Two of these hold a small camera plate upright behind a robot's front wall, one on each side of it. Measure from the corner where the wall's inner face meets the floor.

The wall, 3 mm thick, has an upright slot of 30.6 x 3.2 mm centred 37 mm up. The floor, 3 mm thick, has a slot of 15.6 x 3.2 mm centred 15 mm back. The camera plate is 3 mm thick and its front face must stand 11 mm behind the wall. It has an ear, 20 mm high and centred 30 mm up, that crosses the cheek's plane, with a 3.4 mm hole on the cheek's middle plane.

The plate goes in from the rear and must come out again for repairs. Camera and plate weigh about 20 g; tugs on the cable are the larger load, say 5 N. Keep within 70 mm height. Dry rooms, 40 a year.

Screwing into the edge of thin board would split it, so the joint needs a real nut. I cut a T-slot in the cheek: an M3 nut drops in from the side, and an M3 x 10 screw comes through the plate's ear from behind. This allows a flat 3 mm MDF part, laser cut with no further work.

The cheek is 30 mm deep and 60 mm high, with a glued tab into the wall and another into the floor. A notch, 20.6 mm high and open to the rear, takes the ear; its bottom, 11 mm behind the wall, sets the camera's distance.

The nut's pocket is 5.7 mm high and 2.6 mm wide, with 3 mm of board between it and the plate for the screw to clamp. The screw's channel is 3.4 mm high and ends 3.5 mm from the wall. With a 0.5 mm washer under its head, the screw stops 1 mm short of that end.

The part in CadQuery (millimetres):

```python
"""Camera cheek. Origin: where the front wall meets the floor."""

import cadquery as cq

T = 3  # MDF
PLAY, END_PLAY = 0.2, 0.6  # a slot is so much wider, and so much longer, than its tab; the width is set by a trial joint
SHORT_TAB = 30
FLOOR_Z = 65  # underside
FLOOR_TOP = FLOOR_Z + T
M3_HOLE = 3.4
CHEEK_TAB_Z = 105
CHEEK_L, CHEEK_H, CHEEK_FOOT = 30, 60, 15
CAMERA_PLATE_AT = 11
EAR_H = 20
M3_FLATS, M3_NUT_H, NUT_SEAT, PLATE_SCREW_L = 5.5, 2.4, 3, 10  # each nut lies in a T-slot, so far in front of the plate

SCREW_SLOT_L = PLATE_SCREW_L - T + 0.5
NUT_SLOT_L = M3_NUT_H + PLAY

cheek = (
    cq.Workplane("XY")
    .rect(CHEEK_L, CHEEK_H, centered=False)
    .extrude(T)
    .moveTo(CHEEK_L / 2, 0)
    .rect(CHEEK_FOOT, 2 * T)
    .extrude(T)
    .moveTo(0, CHEEK_TAB_Z - FLOOR_TOP)
    .rect(2 * T, SHORT_TAB)
    .extrude(T)
)

slot = (
    cq.Workplane("XY", origin=(CAMERA_PLATE_AT, CHEEK_H / 2, 0))
    # the camera plate's ear slides in here
    .moveTo(CHEEK_L / 2, 0)
    .rect(CHEEK_L, EAR_H + END_PLAY)
    .extrude(T)
    # T-slot for screw and nut
    .moveTo(-SCREW_SLOT_L / 2, 0)
    .rect(SCREW_SLOT_L, M3_HOLE)
    .extrude(T)
    .moveTo(-NUT_SEAT - NUT_SLOT_L / 2, 0)
    .rect(NUT_SLOT_L, M3_FLATS + PLAY)
    .extrude(T)
)

result = cheek.cut(slot)
```
